Keep rain and grit out of the open seam between the two halves of a turning robot joint. 150 joints of this size are built a year.

Datum: the fixed housing's machined end face; distances run toward the turning side.
- Housing face: a flat ring from 111 to 116 mm diameter.
- Turning side: a cylinder of 111 mm diameter, from 4.5 to 8.5 mm, then the shoulder of the next link at 8.5.
- Nothing may stand out beyond 120 mm diameter.
- Motion: up to 175° each way at 150° a second.
- Grease inside, weather outside.
- It has to go on without glue or screws, and drag should be low.

A face seal suits this seam: one side offers a cylinder to hold on to, the other a flat face to run on. The band is a V ring, compression moulded in nitrile rubber, which stands grease.

Its bore is 109.8 mm on a 111 mm seat, so it grips by its own stretch, about 1%. The next link's shoulder backs it, and the body fills the seam from 2.2 mm off the housing to that shoulder. It is moulded at 116 mm outside and stretches to about 117 mm on its seat, within the 120 mm allowed.

A thin lip leans outward to the housing and would reach 0.5 mm past its face, so it bends and presses lightly. Its tip is 0.4 mm wide and moulded at 112.2 to 113 mm diameter, but it doesn't stay there: stretching the band onto its seat carries it out by about 1.2 mm on the diameter, and the bend spreads it by about 1.4 mm more. A tip moulded at 114.2 to 115 mm, where it is to run, would end up at about 117 mm, off the machined ring, which ends at 116 mm, and so it couldn't be relied on to seal. That is why the whole lip, root and tip, sits 1 mm further in all round; the tip then runs at about 115 mm, inside the ring. At 150° a second that is 0.15 m/s, slow enough for a greased lip.

The part in CadQuery (millimetres):

```python
"""Large seam band.

The housing's machined end face, the brief's datum, is z = 63; z rises toward the turning side.
"""

import cadquery as cq

# z runs along the joint module's axis toward the output
r = 58  # barrel
front = 63
band = 8.5
screw = 4  # thread of the three rings of screws
gear_z = (26, 31, 35, 38, 62, 72)  # shoulder, motor flange, adapter, flexspline flange, output bearing, circular spline

seam = front + band
flange_z = gear_z[4] + screw + 1.5  # the output flange's back, clear of the gear screws' heads

BAND_SEAT, BAND_STRETCH, BAND_LIP = 2.5, 0.6, (2.2, 0.5)  # the sealing ring: depth of its seat, grip on it; its lip's height and bend


def band_profile():
    """A V ring, stretched on the output flange and backed by the next link; its greased lip runs on the housing's machined face.

    Stretch and bend carry the lip's tip out by about 1.3, so it is moulded that much nearer the axis than it runs.
    """
    seat, (height, bend) = r - BAND_SEAT, BAND_LIP
    bore, root, tip = seat - BAND_STRETCH, front + height, front - bend
    return [(bore, seam), (bore, max(flange_z, root + 0.3)), (seat - 1, root - 0.6), (r - 1.9, tip), (r - 1.5, tip), (r - 1.1, tip + 0.4), (seat - 0.2, root), (r, root),
            (r, seam)]


result = (
    cq.Workplane("XZ")
    .polyline(band_profile())
    .close()
    .revolve(360, (0, 0), (0, 1))
    .faces(">Z")
    .edges(cq.selectors.RadiusNthSelector(-1))
    .fillet(0.5)
)
```
